A crawler changes gear by sliding this piece along a wheel axle, to lock one of two loose gears to it, or neither.
- The axle has a hexagon, 11.94 mm across flats, along the whole 14 mm between the two gears.
- Each gear's face has six slots on a radius of 11.5 mm: 4.3 mm wide, 14 degrees long between end centres, 2.8 deep.
- Travel is 3.3 mm each way from the middle, where both gears must run free.
- A fork moves it. The tines are 2.8 mm thick and reach in to a radius of 10.7 mm.
- A turning shaft passes 14.5 mm from the axle's centre.
- Peak torque is 23 N m, in either direction. It engages at creeping speed, in grease.

The 14 mm gap has to hold the body, pegs on both faces and the travel. A body of 7 mm with 2.8 mm pegs leaves 0.7 mm to each gear in the middle. After 3.3 mm of travel the pegs are 2.6 mm deep in their slots.

Three pegs a side share the torque: 23 / (3 x 0.0115) = 670 N each, or 53 MPa of shear in a 4 mm peg. Their tips have 0.5 mm chamfers to help them in.

The outside is 28 mm, which clears the passing shaft by 0.5 mm. A groove 3 mm wide and 21 mm across at its floor takes the tines with 0.2 mm of play.

Body and groove are turned, the pegs milled from the solid on both sides, and the hexagon broached with 0.12 mm of clearance. Case-hardening protects pegs and groove from wear.

The model, in CadQuery:

```python
"""Dog sleeve."""

import cadquery as cq

HEX_PLAY = 0.06
DOG_HEX = 12
DOG_D = 28
DOG_W = 7
DOG_GROOVE_D = 21
DOG_GROOVE_W = 3
PEG_D = 4
PEG_H = 2.8
PEG_R = 11.5
PEG_CHAMFER = 0.5
RIM_CHAMFER = 0.3

sleeve = (
    cq.Workplane("XZ")
    .polyline(
        [
            (0, -DOG_W / 2),
            (DOG_D / 2 - RIM_CHAMFER, -DOG_W / 2),
            (DOG_D / 2, -DOG_W / 2 + RIM_CHAMFER),
            (DOG_D / 2, -DOG_GROOVE_W / 2),
            (DOG_GROOVE_D / 2, -DOG_GROOVE_W / 2),
            (DOG_GROOVE_D / 2, DOG_GROOVE_W / 2),
            (DOG_D / 2, DOG_GROOVE_W / 2),
            (DOG_D / 2, DOG_W / 2 - RIM_CHAMFER),
            (DOG_D / 2 - RIM_CHAMFER, DOG_W / 2),
            (0, DOG_W / 2),
        ]
    )
    .close()
    .revolve(360, (0, 0, 0), (0, 1, 0))
)

for side in (-1, 1):
    pegs = (
        cq.Workplane("XY", origin=(0, 0, side * DOG_W / 2))
        .polarArray(PEG_R, 0, 360, 3)
        .circle(PEG_D / 2)
        .extrude(side * PEG_H)
    )
    sleeve = sleeve.union(pegs)

sleeve = sleeve.faces("<Z or >Z").edges().chamfer(PEG_CHAMFER)

# A hexagon with a corner on x
hexagon = (
    cq.Workplane("XY")
    .polygon(6, DOG_HEX + HEX_PLAY, circumscribed=True)
    .extrude(DOG_W, both=True)
    .rotate((0, 0, 0), (0, 0, 1), 30)
)

result = sleeve.cut(hexagon)
```
